Front grip for a two-handed hand plane, held in the palm. It is pressed down with up to 150 N for long spells.

All heights are from the flat pad it stands on, 31.8 mm across.

- A boss rises from the middle of the pad, 13 mm across at the root and 12 mm at its top, 10.5 mm high, with a 2 mm radius at its foot.
- An upright M6 rod stands in the boss and ends at 56 mm.
- A nut on the rod, 14 mm in diameter and 18 mm long, holds the grip down. Its underside bears at 47 mm and has a 1.5 mm corner radius. It must not stand out into the palm.
- Surroundings: unheated workshops, damp hands, sawdust.
- Low cost matters, at 20,000 a year.

Damp hands and low cost point to a phenolic moulding: it needs no varnish, and 20,000 a year pays for the mould. The shape is a 42 mm ball on a 22 mm neck, so fingers close under it, with a foot 30 mm across, which stays within the pad. It parts down the middle, with a core from each end.

The lower core leaves a tapered hollow, 17 mm wide at the foot, which clears the boss and lightens the foot and neck. The walls are not even: round the rod's hole the ball stays up to 17.6 mm thick, and that sets the cure time, as in any solid phenolic ball knob. At the neck about 4.7 mm of wall remains, and 150 N on that ring is only 0.6 MPa.

The hollow stops 5 mm short of the nut. There only a 6.6 mm hole goes on, so the nut presses on solid material. Its seat is 14.3 mm across with a matching 1.5 mm corner radius. The full ball would reach 66.5 mm, but the nut's hole cuts off its crown and leaves a rim at 65.1 mm. The nut, which ends at 65 mm, stays below the surface by only 0.1 mm as drawn. Moulding and turning tolerances add up to more than that, so some nuts would stand out into the palm. The ball must move up 1 mm, with `KNOB_Z` at 53: the rim then lies at 66.1 mm, 1.1 mm above the nut.

The model, in FreeCAD:

```python
"""Knob."""

from math import sqrt
import FreeCAD as App
import Part
from FreeCAD import Vector

M6_CLEAR = 6.6
PAD_H = 6.5
KNOB_R, KNOB_Z, KNOB_NECK_R, KNOB_COVE, KNOB_FOOT_R = 21, 52, 11, 20, 15
KNOB_SEAT = 47
CORE_D = 17
ROD_HOLE_L = 5
NUT_D = 14
NUT_SEAT_R = 1.5


def turned(profile):
    """A round piece about z."""
    points = [Vector(x, 0, z) for x, z in profile]
    face = Part.Face(Part.makePolygon(points + points[:1]))
    return face.revolve(Vector(0, 0, 0), Vector(0, 0, 1), 360)


def grip_cores(seat):
    """The bores of a grip about its rod: a hollow from below, and from above the nut's seat with the rod's hole."""
    roof = seat - ROD_HOLE_L
    hollow = turned([(0, -8), (CORE_D / 2 + 1, -8), (M6_CLEAR / 2 + 0.2, roof), (0, roof)])
    bore = turned([(0, roof), (M6_CLEAR / 2, roof), (M6_CLEAR / 2 + 0.1, seat), (NUT_D / 2 + 0.15, seat),
                   (NUT_D / 2 + 1, seat + 50), (0, seat + 50)])
    # the rim of the nut's seat is the third smallest circle of the bore
    circles = [e for e in bore.Edges if isinstance(e.Curve, Part.Circle)]
    rim = sorted(circles, key=lambda e: e.Curve.Radius)[2]
    bore = bore.makeFillet(NUT_SEAT_R, [rim])
    return hollow, bore


def arc_about(centre, radius, start, end):
    """The short arc about a centre from start to end."""
    middle = centre + (start + end - centre * 2).normalize() * radius
    return Part.Arc(start, middle, end).toShape()


ball_z = KNOB_Z - PAD_H
cove_x = KNOB_NECK_R + KNOB_COVE
cove_z = ball_z - sqrt((KNOB_R + KNOB_COVE) ** 2 - cove_x ** 2)
share = KNOB_R / (KNOB_R + KNOB_COVE)
top = Vector(0, 0, ball_z + KNOB_R)
blend = Vector(cove_x * share, 0, ball_z + (cove_z - ball_z) * share)
neck = Vector(KNOB_NECK_R, 0, cove_z)
foot = Vector(KNOB_FOOT_R, 0, 0)
# the flare runs upright out of the neck and ends at the foot
flare = KNOB_FOOT_R - KNOB_NECK_R
flare_r = (flare ** 2 + cove_z ** 2) / (2 * flare)

outline = Part.Wire([
    Part.LineSegment(Vector(0, 0, 0), top).toShape(),
    Part.Arc(top, Vector(KNOB_R, 0, ball_z), blend).toShape(),
    arc_about(Vector(cove_x, 0, cove_z), KNOB_COVE, blend, neck),
    arc_about(Vector(KNOB_NECK_R + flare_r, 0, cove_z), flare_r, neck, foot),
    Part.LineSegment(foot, Vector(0, 0, 0)).toShape(),
])
knob = Part.Face(outline).revolve(Vector(0, 0, 0), Vector(0, 0, 1), 360)
for core in grip_cores(KNOB_SEAT):
    knob = knob.cut(core)

result = knob
Part.show(result)
```
